A focus slide in a microscope has a spare connector opening in its side, 20 mm long and 11 mm high, which has to be shut against dust, fingers and the odd drip. The slide stands upright in the microscope, but is measured here laid on its back. Taking the opening's centre as datum, the slide's flat side has M3 threads at 12.5 mm to one side and 20.5 mm to the other, both 1 mm above centre; the face ends 8 mm below the centre, 18 mm above it, and 26.5 mm away on the side of the farther thread. Nothing loads the part, it comes off only for service, and 40 are needed each year.

With no load to carry, a flat plate is enough: 1 mm 5052-H32 sheet, laser-cut, tumbled to take off the edges and anodised black. There is nothing to bend or machine.

The threads aren't symmetrical about the opening, so the plate is centred on them instead. At 41 x 15 mm it covers the opening with 1 mm to spare below, 3 mm above, and 6.5 and 14.5 mm at the ends. It stays within the slide's side face all round.

The two 3.4 mm holes are 33 mm apart and 4 mm from the ends, which leaves 2.3 mm of metal outside each. Corners are rounded to 1.5 mm for fingers.

The part in CadQuery (millimetres):

```python
"""Hatch. Shuts the focus slide's spare connector opening.

With the slide laid on its back, the origin is a lower corner of its side face: x runs along the face toward the farther thread, y up and z outward.
The opening's centre is at x 126, y 8.
"""

import cadquery as cq

CLEARANCE = {2: 2.4, 2.5: 2.9, 3: 3.4, 4: 4.5, 5: 5.5, 6: 6.6}
COVER_T = 1
HATCH_SCREWS = (113.5, 146.5)
HATCH_Z = 9

hatch = (
    cq.Workplane("XY")
    .center(sum(HATCH_SCREWS) / 2, HATCH_Z)
    .rect(41, 15)
    .extrude(COVER_T)
    .edges("|Z")
    .fillet(1.5)
)
hatch = hatch.cut(
    cq.Workplane("XY")
    .pushPoints([(x, HATCH_Z) for x in HATCH_SCREWS])
    .circle(CLEARANCE[3] / 2)
    .extrude(COVER_T)
)

result = hatch
```
